Two limit switches and their wires must be held inside a recliner drive's aluminium rail, insulated from it, and it should be possible to shorten the travel in steps. With x sideways and y up from the lead screw's axis, the 440 mm rail offers a ledge at y 11.5 from x 11.3 to the side wall at 13.9, with a screw port of 2.9 mm radius about x 11.3, y 8.6 that bulges inwards beside it, a roof at y 18.3, and in it a groove from x 8.35 to 10.05 up to y 19.3; a moving nut sleeve fills a 9.4 mm radius, and its cam, with a flat 24 mm long, passes the switches' levers at x -6.9 to -3.9. The switches are 19.8 × 9.5 × 6.4 mm with two 2.35 mm holes 9.5 mm apart, 2.9 mm from the base, and sit with the base at x 8.2 and mid-height at y 14.9, centred 40.5 and 390.5 mm from the rail's far end, each with a diode beyond its outer end. Transport may reach 60 °C; 100,000 a year.

One long moulding locates both switches and insulates their wires. ABS is stiff enough and flows into thin walls. It is gated into a tab at half its length, which halves the flow path to about 220 mm; filling the 0.9 mm walls over that length is to be tested.

The piece is a duct with 0.9 mm floor and outer wall, resting on the ledge, and a 1.4 mm inner strip whose edge runs in the roof's groove. At each switch the strip is cut away for lugs and diode.

Each switch sits on a 1 mm shelf with four pegs at 9.5 mm pitch. It uses two of them, so it can move inwards by one or two steps. The pegs are 4.5 mm long and the roof is 0.2 mm above the switches, so they can't lift off.

The carrier is 438.4 mm long, 0.8 mm short at each end. At 60 °C it outgrows the aluminium by about 1.2 mm, which the 1.6 mm takes up.

CAD program (FreeCAD, mm):

```python
"""Switch carrier. x and y are the brief's; z runs along the rail from its far end, which lies at z = -426. Each shelf has a row of pegs, so that the stroke can be set shorter in steps; the rail's roof keeps the switches on."""

from math import radians, tan
import FreeCAD as App
import Part
from FreeCAD import Vector

CLEVIS_X = 83
FREE_TRACK = 420
RETRACTED, STROKE = 127, 333  # clevis pin to slider socket; the travel that this track allows
HOME_X = CLEVIS_X - RETRACTED
DRAFT = 1
FINE_DRAFT = 0.5
TRACK_W = 31
TRACK_WALL = 1.6
LEDGE = 11.5
KEEPER_TOP = 19.3
COLLAR_DEPTH = 14
CAP_DEPTH = 6
TRACK_X = -FREE_TRACK - CAP_DEPTH
TRACK_L = COLLAR_DEPTH - TRACK_X
CAM_FLAT = 24
SWITCH_L = 19.8
SWITCH_T = 6.4
SWITCH_X = 8.2
SWITCH_Y = 14.9
PEG_D, PEG_L, PEG_PITCH, PEG_INSET, PEG_COUNT, SHELF_T, GATE_TAB = 2.35, 4.5, 9.5, 2.9, 4, 1, 16
HINGE_Z = -6.5
LEVER_L = 12
DIODE_ROOM = 12
STRIP_X, STRIP_T, DUCT_WALL, DUCT_TOP, DUCT_PLAY = 8.5, 1.4, 0.9, 17, 0.1  # the carrier is a duct that keeps lugs and wires off the rail
CARRIER_PLAY = 0.8  # at each end: 35 K make the carrier 1 mm longer than the rail
THROW, RUN_ON = 3, 1  # a switch throws so far before the cam's flat and shorts the motor, and the slider runs on so far
CAM_REACH = CAM_FLAT / 2 + THROW - RUN_ON - (HINGE_Z + LEVER_L)
SWITCHES_X = [HOME_X + CAM_REACH, HOME_X - STROKE - CAM_REACH]


def lean(height, angle=DRAFT):
    """How far a drafted face moves over that height."""
    return height * tan(radians(angle))


SHELF_Y, SHELF_W = SWITCH_Y - SWITCH_T / 2 - SHELF_T, STRIP_X - SWITCH_X + PEG_INSET + PEG_D
CARRIER_UNDERSIDE = [(STRIP_X + 0.5, SHELF_Y), (STRIP_X + 1.9, LEDGE + DUCT_PLAY)]  # it climbs over the rail's port

back, under, top = TRACK_W / 2 - TRACK_WALL - DUCT_PLAY, LEDGE + DUCT_PLAY, KEEPER_TOP - 0.2
floor, root = under + DUCT_WALL, PEG_D / 2 + 0.045

tip = root - lean(PEG_L, FINE_DRAFT)
peg = Part.makeCone(root, tip, PEG_L - 0.3, Vector(0, 0, 0), Vector(0, 1, 0))
peg = peg.fuse(Part.makeCone(tip, root - 0.35, 0.3, Vector(0, PEG_L - 0.3, 0), Vector(0, 1, 0)))

outline = [(STRIP_X - 0.1, SHELF_Y), *CARRIER_UNDERSIDE, (back, under), (back - 0.06, DUCT_TOP), (back - 0.06 - DUCT_WALL, DUCT_TOP), (back - 0.11 - DUCT_WALL, floor),
           (STRIP_X + STRIP_T + 0.07, floor), (STRIP_X + STRIP_T, top), (STRIP_X, top)]
points = [Vector(x, y, TRACK_X + CARRIER_PLAY) for x, y in outline]
carrier = Part.Face(Part.makePolygon(points + points[:1])).extrude(Vector(0, 0, TRACK_L - 2 * CARRIER_PLAY))

# a tab takes the gate, clear of the rail
tab = Part.makeBox(SHELF_W, SHELF_T, GATE_TAB, Vector(STRIP_X - SHELF_W, SHELF_Y, TRACK_X + TRACK_L / 2 - GATE_TAB / 2))
carrier = carrier.fuse(tab)

for switch, inward in zip(SWITCHES_X, (-1, 1)):
    middle, length = switch + inward * (PEG_COUNT - 2) * PEG_PITCH / 2, (PEG_COUNT - 2) * PEG_PITCH + SWITCH_L + 2
    gap_l = length + DIODE_ROOM
    gap = Part.makeBox(2 * STRIP_T, top - floor, gap_l,
                       Vector(STRIP_X - STRIP_T / 2, floor, middle - inward * DIODE_ROOM / 2 - gap_l / 2))
    shelf = Part.makeBox(SHELF_W, SHELF_T, length, Vector(STRIP_X - SHELF_W, SHELF_Y, middle - length / 2))
    carrier = carrier.cut(gap).fuse(shelf)
    for i in range(PEG_COUNT):
        z = middle + (i - (PEG_COUNT - 1) / 2) * PEG_PITCH
        carrier = carrier.fuse(peg.translated(Vector(SWITCH_X - PEG_INSET, SHELF_Y + SHELF_T, z)))

result = carrier.removeSplitter()
Part.show(result)
```
